A slide's carriage has to interrupt the light beams of fixed slot sensors at both ends of its travel, and this part does it. The datum is the point midway between two M3 threads, 6.5 mm apart along the travel, on the carriage's side face: the sensors' slots start 15.5 mm below it, end 21.5 mm below and reach from 1.7 mm inside that face to 4.3 mm outside; at its trip point, the motor-end limit's beam lies 6 mm from the datum toward the far end, and the far limit's beam 18 mm. After tripping, the carriage can run on for 10.6 mm and the beam must stay dark; round the threads a cover leaves a gap 14.5 mm wide, up to 4.2 mm above the datum and down to its rim 2.5 mm below. The build is 1,500 a year.

The slots are close enough to the carriage's face for a flat sheet to reach them without a bend. At 1.5 mm thick and lying on the face, it runs with 1.7 mm on the inner side of the slot and 2.8 mm on the outer. I laser cut it from stainless 304, which needs no coating, and tumble it.

Both trip points lie to one side of the screws, so the blade is offset: its edges are 6 and 18 mm from the datum. That makes it 12 mm wide, and as the overrun is 10.6 mm, neither limit can see light again behind it. The tip is 20 mm down, which is 4.5 mm into the slot with 1.5 mm left to its floor.

The head is 13 x 7 mm, to fit the cover's gap, with two 3.4 mm holes. The outline widens toward the blade only from 3.5 mm below the datum, under the cover's rim. All corners are rounded to 1 mm.

The part in CadQuery (millimetres):

```python
"""Flag. The datum is the origin; Y is up, Z points out of the carriage's face, and the far end lies toward -X. The blade's and knee's constants count from elsewhere: there the datum is at Y = 4, Z = 50."""

import cadquery as cq

CLEARANCE = {2.5: 2.9, 3: 3.4, 4: 4.5}
CLAMP_R = 1
KNOCKOUT_YS = (-3, 11)
FLAG_Y = sum(KNOCKOUT_YS) / 2
FLAG_W = 13
FLAG_T = 1.5
FLAG_HEAD = 7
FLAG_SCREW_Y = 3.25
FLAG_SCREW_Z = 50
FLAG_BLADE_YS, FLAG_KNEE_Z, FLAG_TIP_Z = (10, 22), 37, 30  # the blade keeps a limit dark for the whole run-on after tripping
FLAG_OUTLINE = [(FLAG_W / 2, -FLAG_HEAD / 2), (FLAG_W / 2, FLAG_HEAD / 2), (-FLAG_W / 2, FLAG_HEAD / 2), (-FLAG_W / 2, -FLAG_HEAD / 2),
                *((FLAG_Y - FLAG_BLADE_YS[k], z - FLAG_SCREW_Z) for k, z in ((1, FLAG_KNEE_Z + FLAG_HEAD / 2), (1, FLAG_TIP_Z), (0, FLAG_TIP_Z), (0, FLAG_KNEE_Z)))]


flag = (
    cq.Workplane("XY")
    .polyline(FLAG_OUTLINE)
    .close()
    .extrude(FLAG_T)
    .edges("|Z")
    .fillet(CLAMP_R)
    .faces(">Z")
    .workplane(origin=(0, 0, 0))
    .pushPoints([(-FLAG_SCREW_Y, 0), (FLAG_SCREW_Y, 0)])
    .hole(CLEARANCE[3])
)

result = flag
```
